One pin design is to serve both ends of a support leg: the hinge at the bracket and the joint at the foot.

- The leg is 130 mm wide over its cheeks at both ends. The cheeks are 11 mm thick at the hinge and 6 mm at the foot.
- Bores are 30 mm. At the hinge the pin runs in two bronze bushes, with a grease space within 21 mm of the middle. At the foot it passes two 8 mm lugs, with a cylinder eye 95 mm wide between them.
- A 4 mm keeper plate lies on one cheek, its straight edge 11.3 mm from the pin's axis. It must stop the pin from sliding out.
- On the other side nothing may stand out past the cheek.
- Each cheek passes up to 33.5 kN to the pin.
- Greased with a hand gun through an M6 nipple, outdoors. 160 a year.

A 30 mm pin running in bronze wants a hard, smooth skin over a tough core. So it is 42CrMo4, turned, induction hardened, ground to 29.93 mm and zinc plated. Plating leaves hydrogen in the steel, which can crack so hard a skin, so the pins are baked within four hours of it, a little below their tempering heat.

It is 137 mm long: 130 for the leg and a 7 mm nose on the keeper's side. The nose has a groove 4.4 mm wide down to 22 mm diameter, which takes the 4 mm plate.

At the other end the nipple is sunk in a recess 16 mm wide and 14 mm deep, so the end stays flush. A 5 mm way leads on to a 4 mm cross hole 56 mm in. That is 9 mm from the middle, which falls between the bushes at the hinge and inside the cylinder eye at the foot.

The recess makes the weakest shear section, a ring of 503 mm². With 33.5 kN it sees 67 MPa.

The part in CadQuery (millimetres):

```python
"""Leg pin, along z: the nipple's end is at z = 0, the leg's middle at z = -65, and the keeper's nose at the bottom."""

import cadquery as cq

RUN = 0.07
LEAD = 1
LEG_PIVOT = (30, 38, 52, 48, 30)  # pin, bush seat, boss tube, bush flange, bush length
SHORT_WAY = (6, 16, 5, 62)  # in a pin: the nipple's thread, its recess, and the drilled way with its depth
RECESS_DEPTH = 14
GREASE_CROSS = 4
KEEPER_T = 4
KEEPER_ROOT = 11
PIN_NOSE = 7
LEG_HALF = 65


def keeper_groove(radius, root, length):
    flank = PIN_NOSE - length
    return [(radius, flank + 0.2), (root, flank + 0.2), (root, flank - KEEPER_T - 0.2), (radius, flank - KEEPER_T - 0.2)]


diameter = LEG_PIVOT[0]
length = 2 * LEG_HALF + PIN_NOSE
groove = KEEPER_ROOT
play = RUN
grease = SHORT_WAY

radius, (nipple, recess, way) = (diameter - play) / 2, (size / 2 for size in grease[:3])
depth = grease[3]
waist = keeper_groove(radius, groove, length)
profile = [
    (0, -depth - 0.6 * way),
    (way, -depth),
    (way, -RECESS_DEPTH - 8),
    (nipple, -RECESS_DEPTH - 8),
    (nipple, -RECESS_DEPTH),
    (recess, -RECESS_DEPTH),
    (recess, 0),
    (radius - LEAD, 0),
    (radius, -LEAD),
    *waist,
    (radius, LEAD - length),
    (radius - LEAD, -length),
    (0, -length),
]
pin = cq.Workplane("XZ").polyline(profile).close().revolve(360, (0, 0), (0, 1))
grease_cross = (
    cq.Workplane("YZ", origin=(0, 0, 6 - depth))
    .circle(GREASE_CROSS / 2)
    .extrude(diameter, both=True)
)

result = pin.cut(grease_cross)
```
